Near the nose of an ironing board, the thin steel top needs a stiffener across its underside. There are no rails this far forward, so it hangs on the top alone.

Requirements, measured from the stiffener's centreline and the flat underside:
- The top is 0.46 mm steel sheet. Its flat underside is 119.6 mm wide on the centreline, and 114.4 mm wide 8 mm nearer the nose.
- Beyond the flat, a 3 mm inside radius leads into the rim, which drops more than 20 mm.
- Steam slots end 23 mm from the centreline on the heel side and must stay open.
- A hand may press 250 N on the middle of the line.
- Steam and damp air; painted together with the top.
- 100,000 a year.

The rib must add stiffness to a very thin sheet with little mass, so I use a hat section, roll formed from 0.46 mm S355 and cut to length. It is spot welded by its crown to the sheet.

The crown is 16 mm wide and the section 6 mm deep, with a 7 mm lip on each side. At 114 mm long it fills the flat at its narrower edge and stays off the corner radius. The lips spread it to 30 mm overall, which leaves the slots clear by 8 mm.

Taken as a beam between the rims, which stand about 126 mm apart, without help from the sheet, it sees 250 x 126 / 4 = 7,900 N·mm. The section modulus, with the bends rounded, is about 37.0 mm³, so the stress is 213 MPa against a yield of 355. A mild steel at this gauge would have little left, which is why the stronger grade is used.

The part in OpenSCAD (millimetres):

```openscad
// Tip rib.

$fn = 96;

HAT_T = 0.46;
HAT_R = 0.6;
HAT_W = 16;
HAT_LIP = 7;
HAT_DEPTH = 6;
TIP_RIB = 114;

length = TIP_RIB;
width = HAT_W;
lip = HAT_LIP;
thickness = HAT_T;
radius = HAT_R;

side = width / 2;
edge = width / 2 + lip;

// inside of the bends
inner = radius;
// outside of the bends
outer = radius + thickness;

// centres of the bends at the top and at the lip
top_bend = [side - outer, -outer];
lip_bend = [side + inner, outer - HAT_DEPTH];

upper = concat(
    [[edge, thickness - HAT_DEPTH]],
    arc(lip_bend, inner, 270, 180),
    arc(top_bend, outer, 0, 90)
);
lower = concat(
    arc(top_bend, inner, 90, 0),
    arc(lip_bend, outer, 180, 270),
    [[edge, -HAT_DEPTH]]
);
outline = concat(upper, mirrored(upper), mirrored(lower), lower);

// Points of a quarter arc about c, from angle a to angle b
function arc(c, r, a, b) =
    let (n = $fn / 4)
    [for (i = [0:n]) let (t = a + (b - a) * i / n) c + r * [cos(t), sin(t)]];

// Points on the other side of the centre line, in reversed order
function mirrored(points) =
    [for (i = [len(points) - 1:-1:0]) [-points[i][0], points[i][1]]];

rotate([90, 0, 0])
    linear_extrude(height = length, center = true)
        polygon(outline);
```
